When a drone's tank is used for liquid, its bottom throat must be shut by hand from below. The throat is an HDPE ring; measure up from its lower face. It has an 83 mm recess up to 5 mm, then an M72 x 3 female thread to 16 mm. A foam gasket, 70.5 x 81.6 mm and 4 mm thick, seals against the recess's roof and wants about a third of its thickness squeezed out. A granule spreader may stay fitted underneath: it bears on the lower face outside the recess, and its stirrer sweeps a 29.5 mm radius up to 12.2 mm. From 16 mm the ring opens as a funnel into the 10 L tank's neck, which is 91 mm across inside from 18.5 mm up. The outlet in the neck's side, a 12 mm fitting with a 6 mm bore, is centred at 27 mm, and little liquid should remain below it. Pressure is only the liquid's own head. The closure sees pesticides, and 1,000 are needed a year.

The spreader may stay on, so nothing can stand below the ring's face. The brim, 82 mm across and 2.3 mm thick, lies flush in the recess and squeezes the gasket from 4 to 2.7 mm. The gasket is stretched over a 72 mm land, so it comes out with the plug.

The stirrer needs room inside. The plug is a cup with a 63 mm bore and its roof at 20.5 mm. A rib across the cup is the handle, and its lower edge at 14 mm clears the stirrer by 1.8 mm. The crown tops out at 23 mm, 1 mm below the outlet's bore. It fills about 25 of the 47 mL between the thread's top and that bore. About 22 mL stays round and over it, 0.2% of the tank, and runs out when the plug is unscrewed, so rinse the tank first and wear gloves.

HDPE matches the ring and stands the chemicals. I mould the blank brim down and cut the thread on a lathe, which at 1,000 a year is cheaper than a mould with thread slides. A relief 68 mm across and 4 mm long gives the threading tool its run-out.

CAD program (build123d, mm):

```python
"""Throat plug. Shuts the tank for spraying, with or without the spreader. It is hollow over the stirrer, and is turned by the rib inside.
z points up, and the throat ring's lower face lies at z = 167 (THROAT_Z)"""

from build123d import *

DRAFT = 1
SEAL_T = 4
SEAL_SQUEEZE = 1.3
TANK_WALL = 2.5
THROAT_Z = 167
THROAT_WELD_Z = 183
PLUG_D = 72
PLUG_TOP = 190
PLUG_SEAT = (83, 172)
PLUG_RELIEF, PLUG_HOLLOW = (68, 4), 63
STIRRER_Z = (172, 176)


def outline(points, corner=0):
    face = Face(Wire.make_polygon([(x, y, 0) for x, y in points]))
    face = face if face.normal_at().Z > 0 else Face(Wire.make_polygon([(x, y, 0) for x, y in reversed(points)]))
    return face.fillet_2d(corner, face.vertices()) if corner else face


def rounded(length, width, corner=0, at=(0, 0)):
    return outline([(at[0] + i * length / 2, at[1] + j * width / 2) for i, j in ((-1, -1), (1, -1), (1, 1), (-1, 1))], corner)


def prism(face, start, end, draft=0, plane=Plane.XY):
    """The face extruded along the plane's normal; it narrows toward the end by the draft, or widens if that is negative."""
    solid = Solid.extrude(Pos(0, 0, start) * face, (0, 0, end - start))
    if draft:
        sides = [side for side in solid.faces() if abs(side.normal_at().Z) < 0.5]
        solid = solid.draft(sides, Plane((0, 0, start), z_dir=(0, 0, end - start)), draft)
    return plane.location * solid


def turned(profile, plane=Plane.XY):
    """The (radius, height) profile revolved about the plane's normal."""
    return plane.location * Solid.revolve(Face(Wire.make_polygon([(r, 0, z) for r, z in profile])), 360, Axis.Z)


def rib(start, end, z0, z1, thickness, draft=0.6):
    way = Vector(*end) - Vector(*start)
    middle = (Vector(*end) + Vector(*start)) / 2
    return prism(rounded(way.length, thickness), z0, z1, draft, Plane(middle, x_dir=way, z_dir=(0, 0, 1)))


PLUG_BRIM_Z = PLUG_SEAT[1] - SEAL_T + SEAL_SQUEEZE
threaded = True

r, brim, hollow, seat, (relief_d, relief_l) = PLUG_D / 2, PLUG_SEAT[0] / 2 - 0.5, PLUG_HOLLOW / 2, PLUG_SEAT[1] - 1.5, PLUG_RELIEF
crown, roof = relief_d / 2, PLUG_TOP - TANK_WALL
flank = [(r, PLUG_BRIM_Z), (r, seat), (crown, seat), (crown, seat + relief_l), (r, seat + relief_l), (r, THROAT_WELD_Z + 1)] if threaded else [(r + 0.5, PLUG_BRIM_Z), (r + 0.2, THROAT_WELD_Z + 0.8)]
with BuildPart() as plug:
    add(turned([(hollow, THROAT_Z), (brim, THROAT_Z), (brim - 0.1, PLUG_BRIM_Z), *flank, (crown, THROAT_WELD_Z + 3), (crown - 2, PLUG_TOP), (0, PLUG_TOP),
                (0, roof), (hollow - 1.4, roof), (hollow - 0.4, roof - 2)]))
    add(rib((-hollow, 0), (hollow, 0), roof, STIRRER_Z[1] + 5, TANK_WALL, DRAFT))

result = plug.part
```
